Our shear has a hold-down bar that a spring swings open toward the operator. A long M8 setting screw ends that swing, and this part carries it. It must come off with a hand tool, because the bar is taken out forward, past this place, to change the upper blade.

It mounts on the front face of a post 20 mm wide, with an M8 thread, 11 mm deep, in its middle. From that thread, the setting screw's axis is 30 mm toward the machine's middle and 15 mm up, square to the face.

A clamping cam turns in between. Its disc lies 10.2 to 21.2 mm inward from the thread. Its pivot is 35 mm above the thread and 20 mm behind the post's front face, and it sweeps up to 29 mm from there.

The spring presses about 70 N forward on the setting screw. 300 a year.

A straight arm from the post to the setting screw would run into the cam, which comes up to 9 mm out of the post's front plane. So the lug is L-shaped: it goes inward below the cam and then up beside it. It clears the disc by 1.3 mm at the side and by about 4 mm underneath, where the inner corner's radius reaches under its edge.

It is laser-cut from 8 mm S235, 45 x 30 mm overall with arms 15 mm wide. One end has a 9 mm hole for an M8 x 16 screw, which leaves 8 mm in the post's thread. Undoing that one screw takes the lug out of the bar's way. The other end is tapped M8 for the setting screw, and a nut locks it.

The weakest place is at the 9 mm hole, where 6 mm of the arm's width remains. There 70 x 30 = 2,100 N mm gives 33 N/mm². All corners, the inner one too, have a 4 mm radius.

The model, in CadQuery:

```python
"""Stop lug. Screwed to the front of the right post; it reaches round under the cam.
The origin is on the setting screw's axis, in the plane of the post's front face; x runs outward and z up."""

import cadquery as cq

CORNER_R = 4
POST_IN = 1060
POST_T = 20
POST_X = POST_IN + POST_T / 2
HORN_X = 1040
HORN_Z = 1010
STOP_LUG_W = 15
STOP_LUG_T = 8
STOP_LUG_Z = 995
CLEAR = {6: 6.6, 8: 9, 10: 11, 12: 13.5}

low, reach, half = STOP_LUG_Z - HORN_Z, POST_X - HORN_X, STOP_LUG_W / 2
outline = [
    (-half, low - half),
    (reach + half, low - half),
    (reach + half, low + half),
    (half, low + half),
    (half, half),
    (-half, half),
]
lug = cq.Workplane("XZ").polyline(outline).close().extrude(STOP_LUG_T).edges("|Y").fillet(CORNER_R)
lug = lug.cut(cq.Workplane("XZ").circle(4).extrude(STOP_LUG_T))  # M8
lug = lug.cut(cq.Workplane("XZ").center(reach, low).circle(CLEAR[8] / 2).extrude(STOP_LUG_T))

result = lug
```
